When the trigger of a spray gun is released, a steel poppet must shut off air at 6 bar against this replaceable ring. The ring lies in a 7.5 mm reamed brass bore, against a step where the bore narrows to 6 mm. The poppet comes from the supply side, with a 3 mm stem through the ring and a cone of 45° to the axis, 6.5 mm across at most; when shut, the cone's root on the stem lies 0.3 mm short of the step. A spring adds 8.1 N to the air's push. Open, the ring must pass more than the 9.8 mm² of the gun's jets. Oil and water come with the air, and 30,000 rings are needed yearly.

A soft ring seals against a plain ground cone without lapping, and PTFE takes oil and water. It is turned from rod so that its cone runs true to its rim.

The bore is 5 mm. Round the 3 mm stem that leaves 12.6 mm², above the jets' 9.8; a 4 mm bore would leave only 5.5 and choke the gun. A 45° chamfer from 5 to 5.4 mm meets the poppet. Spring and air press with about 22 N on 3.3 mm² of projected contact, or 6.7 MPa, enough for the PTFE to bed in.

The ring is 1.5 mm long, set by where the cone comes to rest. Its rim is 7.58 mm, 0.08 mm tight in the bore, and tapers to 7.1 mm at the front so that it starts easily. Supply pressure pushes it on to the step, so it needs no other fixing.

The model, in FreeCAD:

```python
"""Valve seat. The step in the brass bore is at z = -10.3; the supply side lies toward -z."""

import FreeCAD as App
import Part
from FreeCAD import Vector

POPPET_SEAT = -11.6
SEAT_D = 7.5
SEAT_BORE = 5
SEAT_FLOOR = -10.3
PTFE_FIT = 0.08
SEAT_OUT = [(SEAT_D + PTFE_FIT, POPPET_SEAT - 0.2), (SEAT_D + PTFE_FIT, SEAT_FLOOR - 0.7), (SEAT_D - 0.4, SEAT_FLOOR - 0.4), (SEAT_D - 0.4, SEAT_FLOOR)]
SEAT_IN = [(SEAT_BORE + 0.4, POPPET_SEAT - 0.2), (SEAT_BORE, POPPET_SEAT), (SEAT_BORE, SEAT_FLOOR)]

points = [Vector(d / 2, 0, z) for d, z in SEAT_OUT + SEAT_IN[::-1]]
profile = Part.Face(Part.makePolygon(points + points[:1]))
result = profile.revolve(Vector(0, 0, 0), Vector(0, 0, 1), 360)
Part.show(result)
```
